- Right-hand longitudinal member in the base of a counter-top meat slicing machine. It ties the spit's bearer, a rear crossmember and a roaster's guide shaft together.
- Datum: front end y = 0, running back; underside z = 0.
- Left side: the bearer's end plate is welded on from y = 0 to 85, a 20 mm foot boss 30 mm high at y = 320, and a 30 mm square crossmember from y = 385 to 415.
- Front end: a plate bracket that carries the front foot, 15 mm ahead of the end.
- Rear end: closed by a push-in plastic plug, 11 mm deep, with a 3 mm head.
- Top: a 30 mm wide bracket from y = 411 back to 481 needs at least 25 mm of seat.
- Loads: 540 N down from the bearer; 140 N down on the rear bracket at y = 480.
- Hot fat and wet cleaning.
- 200 a year.

Everything here is welded to a flat side, top or end, so I want a straight member with flat faces and good stiffness in twist. That is a square tube: 304 stainless, 30 × 30 × 2, sawn to 443 mm. At 30 mm it is as high as the foot boss and the crossmember, so their faces line up for welding.

Strength is no issue. With 540 N in the middle of the bearer's joint, 57 mm from the front foot and 278 mm from the rear one, the moment is 540 × 57 × 278 / 335 = 26 N m. The section modulus is 1,810 mm³ with the rounded corners, which gives 14 MPa. The rear bracket adds 140 N × 160 mm = 22 N m over the rear foot, which is less.

The length leaves the rear bracket 32 mm of seat. The tube has no holes; every weld is on its outside. The front bracket covers the front end, and the plug, a stock size for this tube, goes into the rear end after welding, against fat and water.

The part in FreeCAD (millimetres):

```python
"""Side beam. Drawn along z from its front end at z = 0, with the origin on the tube's centre line, 15 above the underside.
BEAM_FRONT and BEAM_REAR are its ends as measured from the spit's axis; only their difference, the length, counts here."""

import FreeCAD as App
import Part
from FreeCAD import Vector

BEAM = 30
BEAM_WALL = 2
BEAM_FRONT = -20
BEAM_REAR = 423


def centred(wide, high, length, radius):
    box = Part.makeBox(wide, high, length, Vector(-wide / 2, -high / 2, 0))
    upright = [e for e in box.Edges if abs(e.CenterOfMass.z - length / 2) < 1e-6]
    return box.makeFillet(radius, upright)


def square_tube(wide, high, wall_thick, length):
    outside = centred(wide, high, length, 2 * wall_thick)
    inside = centred(wide - 2 * wall_thick, high - 2 * wall_thick, length, wall_thick)
    return outside.cut(inside)


beam = square_tube(BEAM, BEAM, BEAM_WALL, BEAM_REAR - BEAM_FRONT)

result = beam
Part.show(result)
```
